A servo's most heavily loaded gear pin is held at both ends in housings of glass-filled nylon. This part sits between pin and plastic at each end.

- Pin: 3 mm, hardened and ground; must slide in by hand and stay upright
- Side load at the worse end: 300 N at stall
- Housing: a boss 8.4 mm across, with 3.7 mm of plastic behind its face
- A steel gear turns on the pin and may rub on this part; it must not touch the boss
- Greased, dry side of the seals
- Two per servo, 40,000 a year

A 3 mm pin straight in the plastic would press on it with 300 / (3 x 2.7) = 37 MPa. A bush of 5.5 mm outside diameter brings that down to 20 MPa and still leaves about 1.4 mm of boss around it.

It is 3 mm long. Pressed in 2.7 mm deep, it stands 0.3 mm proud, so the gear runs against metal and not against the boss.

I turn it from free-cutting brass, which also runs well against a steel gear in grease. The outside is knurled to hold in the plastic. The bore is reamed in the same holding, so that it is true to the outside, to 3.01 mm: the pin slides in and hardly tilts. Chamfers of 0.2 mm at both ends lead the bush into its hole.

The part in FreeCAD (millimetres):

```python
"""Pin insert. A knurled bush that spreads the centre pin's load into the plastic"""

import FreeCAD as App
import Part
from FreeCAD import Vector

GEAR_CHAMFER = 0.2
INSERT_D = 5.5
INSERT_L = 3
INSERT_BORE = 3.01


def half_section(points):
    """A turned outline through (diameter, z) points, ready to revolve."""
    corners = [Vector(d / 2, 0, z) for d, z in points]
    return Part.Face(Part.makePolygon(corners + corners[:1]))


INSERT_BLANK = [
    (INSERT_BORE, 0),
    (INSERT_D - 2 * GEAR_CHAMFER, 0),
    (INSERT_D, GEAR_CHAMFER),
    (INSERT_D, INSERT_L - GEAR_CHAMFER),
    (INSERT_D - 2 * GEAR_CHAMFER, INSERT_L),
    (INSERT_BORE, INSERT_L),
]

result = half_section(INSERT_BLANK).revolve(Vector(0, 0, 0), Vector(0, 0, 1), 360)
Part.show(result)
```
